A push button's stem enters a watertight housing, and this part closes the gap round it while the stem moves.

Heights are from the flat seat on the housing.
- The stem is 6.2 mm in diameter, on the axis of a 12 mm hole in the seat. It moves 2.5 mm down and back.
- A clamp ring round the hole leaves a space 17.6 mm in diameter and 1.25 mm high above the seat. Over that space its bore is 14.2 mm.
- The button's underside is 7.8 mm above the seat when released, and comes down with the stem.
- The stem must return by the force of a small switch, about 3 N in all, so the part may add little.
- Fresh water to 0.3 m depth, sand, and a child's thumb.
- 100,000 a year.

A sliding ring would rub on the stem and take in sand. A boot that moves with the stem has no sliding seal, so I press one in silicone, which stays soft and stretches out of its mould.

The flange is 17 mm across and 1.6 mm thick. The clamp ring presses it to 1.25 mm, a squeeze of 22%. At the centre a collar with a 5.8 mm bore grips the 6.2 mm stem, and a chamfer at its top eases the stem in.

Between them runs a thin cone of about 0.65 mm. Its inner end starts 0.9 mm above its outer end and finishes 1.6 mm below it, so the 2.5 mm stroke folds it through the level instead of pulling it all one way. That keeps both the stretch and the added force small. The boot reaches 4.4 mm above the seat, well under the button.

The part in CadQuery (millimetres):

```python
"""Boot. z = 0 is its seat on the housing; the flange, and the collar that grips the button's stem, are drawn as moulded."""

import cadquery as cq

BOOT_D = 17
BOOT_H = 4.4
BOOT_FLANGE = 1.6
BOOT_SEAT = 1.25
STEM_D = 6.2


def ring(z):
    """Selects the circular edge about the z axis at height z."""
    return cq.selectors.BoxSelector((-0.1, -0.1, z - 0.1), (0.1, 0.1, z + 0.1))


collar, low, high = STEM_D / 2 - 0.2, (BOOT_SEAT - BOOT_FLANGE) / 2, (BOOT_SEAT + BOOT_FLANGE) / 2
boot = (
    cq.Workplane("XZ")
    .polyline([
        (BOOT_D / 2, low), (BOOT_D / 2, high), (6.6, high), (6.1, 2.4),
        (collar + 1.3, BOOT_H - 1.1), (collar + 1.2, BOOT_H), (collar + 0.4, BOOT_H), (collar, BOOT_H - 0.4),
        (collar, BOOT_H - 1.7), (collar + 1.1, BOOT_H - 1.7), (5.6, 1.9), (6.1, low),
    ])
    .close()
    .revolve(360, (0, 0, 0), (0, 1, 0))
    .edges(ring(2.4)).fillet(0.8)
    .edges(ring(1.9)).fillet(0.5)
)

result = boot
```
